- Job: a hard facing on each side of a foam drone's nose, just behind the front bulkhead, where the foam is handled and scuffed.
- Seat: a flat land on the foam, 29.5 mm long from the bulkhead aft. It runs outward by 9° toward the rear. It is about 19 mm high in front and 9 mm high at the rear, its lower edge rising.
- Room: a foam ledge runs 1.5 mm below the chord plane, 0.5 mm above the land's top edge; a foam wall stands 31 mm aft of the bulkhead. Below, the space is open.
- Load: none beyond knocks and grass.
- Environment: outdoors in sun, and 60 °C in a parked car.
- One shape should serve both sides.
- Needed: 600 a year.

Nothing here carries load, so the plate only has to be tougher than foam and stand the sun. ASA sheet of 1 mm does both. A laser cuts it with no tooling, and a flat plate without a worked face fits left or right.

It follows the land: 29.7 mm long and about 20 mm high in front, with the lower edge rising to a cut-off rear corner. The front edge stays 0.3 mm behind the bulkhead's plane at the glued face and, because the land slants by 9°, 0.14 mm at the outer face. The top edge stays 0.5 mm below the ledge, so it drops in without trimming. At the rear it laps 0.5 mm over the land and hides its edge.

Corners have a 1.5 mm radius, so they do not catch in grass. A 14 × 2 mm slot and a 3 mm hole lie near the upper edge. The whole back face is free for glue.

The part in CadQuery (millimetres):

```python
"""Cheek plate. It lies flat: x runs aft from the bulkhead and y upward, with the chord plane at y = 43."""

import cadquery as cq

CHORD_Z = 43  # the chord plane, where the foam moulds part
HATCH_T = 1
CHEEK_L = 30
CHEEK_T = HATCH_T
CHEEK_LOW = 21


cheek = (
    cq.Workplane("XY")
    .polyline([
        (0.3, CHEEK_LOW),
        (CHEEK_L - 6, CHEEK_LOW + 3),
        (CHEEK_L, 32),
        (CHEEK_L, CHORD_Z - 2),
        (0.3, CHORD_Z - 2),
    ])
    .close()
    .extrude(CHEEK_T)
    .edges("|Z")
    .fillet(1.5)
    .faces(">Z")
    .workplane(origin=(0, 0, 0))
    .pushPoints([(CHEEK_L / 2 + 2, CHORD_Z - 8)])
    .slot2D(14, 2)
    .cutThruAll()
    .faces(">Z")
    .workplane(origin=(0, 0, 0))
    .pushPoints([(5, CHORD_Z - 8)])
    .circle(1.5)
    .cutThruAll()
)

result = cheek
```
